- Drives a toy quadcopter's rotor from a small motor at 6 to 1. The rotor takes up to 6.8 mN m and turns at 5,600 rpm.
- Datum: rotor axis, z up from the body's seam. Sizes in mm.
- Pinion: PA6, 9 teeth, module 0.4, 20°, profile shift +0.4; its axis is 12.6 away and its teeth run from z −10.5 to −7.1.
- Shaft: a knurled end, 1.6 across, reaches down to z −11.3. Above it a washer 0.3 thick lies against a shoulder at z −7.0. This gear clamps the washer and passes 0.45 N of lift up into it.
- The rotor can rise 0.3 in its bearings.
- Room: radius 11.3, z −11.5 to −6.7.
- Runs dry in warm, sometimes damp air. Its mass counts, as the craft must lift it.
- 400,000 a year.

Running dry against a PA6 pinion, I choose acetal: it slides well and hardly swells in damp air, so the mesh stays as moulded. Moulding gives finished teeth at this volume.

Six to one on 9 teeth asks for 54. The pinion's shift of +0.4 is met by −0.4 here, which keeps the centres at 12.6, and the teeth are thinned for 0.08 of backlash. The tooth force is only 6.8 / 10.8 = 0.63 N, so a face of 2.4 is plenty. It sits inside the pinion's 3.4 and stays in full mesh when the rotor rises by 0.3.

To save mass, the rim is under 1 thick below the teeth and hangs on six spokes, 1.1 wide and 1.4 high. The hub is longer than the face, 3.8, to grip the knurl and keep the wheel square. Its bore is 1.54, 0.06 tight, with a small lead-in at the top. It is pressed on until it clamps the washer, so no gauge is needed to set its height.

CAD program (CadQuery, mm):

```python
"""Spur gear."""

import math
import cadquery as cq

MODULE = 0.4
GEAR_TEETH = 54
SHIFT = 0.4
BACKLASH = 0.08
PRESSURE = 20
GEAR_Z, GEAR_FACE, GEAR_RIM_R, GEAR_HUB_D, GEAR_HUB = -10.1, 2.4, 9.2, 4.2, (-11.1, -7.3)  # pressed on until it clamps the washer on the shaft's shoulder, which leaves the rotor 0.3 of float
GEAR_SPOKES, GEAR_SPOKE = 6, (1.1, 1.4)
PRESS = 0.06
KNURL_D = 1.6


def gear_outline(teeth, shift, backlash=0):
    """Involute teeth, the first on +X."""
    r, angle = MODULE * teeth / 2, math.radians(PRESSURE)
    base, tip, root = r * math.cos(angle), r + MODULE * (1 + shift), r - MODULE * (1.25 - shift)
    involute = lambda a: math.tan(a) - a
    half = lambda rho: (math.pi / 2 + 2 * shift * math.tan(angle)) / teeth - backlash / (2 * r) + involute(angle) - involute(math.acos(min(base / rho, 1)))
    radii = [root, *(base + (tip - base) * k / 4 for k in range(base - root < 0.1, 5))]
    polar = lambda rho, a: (rho * math.cos(a), rho * math.sin(a))
    pitch = 2 * math.pi / teeth
    outline = cq.Workplane("XY", origin=(0, 0, GEAR_Z)).moveTo(*polar(root, -half(root)))
    for k in range(teeth):
        up, down = ([polar(rho, k * pitch + side * half(rho)) for rho in radii] for side in (-1, 1))
        outline = (
            outline.spline(up[1:], includeCurrent=True)
            .lineTo(*down[-1])
            .spline(down[-2::-1], includeCurrent=True)
            .lineTo(*polar(root, (k + 1) * pitch - half(root)))
        )
    return outline.close()


def make_spur_gear():
    rim = gear_outline(GEAR_TEETH, -SHIFT, BACKLASH).moveTo(0, 0).circle(GEAR_RIM_R).extrude(GEAR_FACE)

    # the spokes run 0.4 into the hub and the rim
    hub_r = GEAR_HUB_D / 2
    spokes = (
        cq.Workplane("XY", origin=(0, 0, GEAR_Z))
        .polarArray((GEAR_RIM_R + hub_r) / 2, 0, 360, GEAR_SPOKES)
        .rect(GEAR_RIM_R - hub_r + 0.8, GEAR_SPOKE[0])
        .extrude(GEAR_SPOKE[1])
    )

    # the hub narrows both ways from GEAR_Z, and its bore has a lead-in at the top
    bottom, top = GEAR_HUB
    bore_r, lead_in, draft = (KNURL_D - PRESS) / 2, 0.1, math.tan(math.radians(1))
    hub = (
        cq.Workplane("XZ")
        .polyline([
            (bore_r, bottom),
            (hub_r - (GEAR_Z - bottom) * draft, bottom),
            (hub_r, GEAR_Z),
            (hub_r - (top - GEAR_Z) * draft, top),
            (bore_r + lead_in, top),
            (bore_r, top - lead_in),
        ])
        .close()
        .revolve(360, (0, 0, 0), (0, 1, 0))
    )
    return rim.union(spokes).union(hub)


result = make_spur_gear()
```
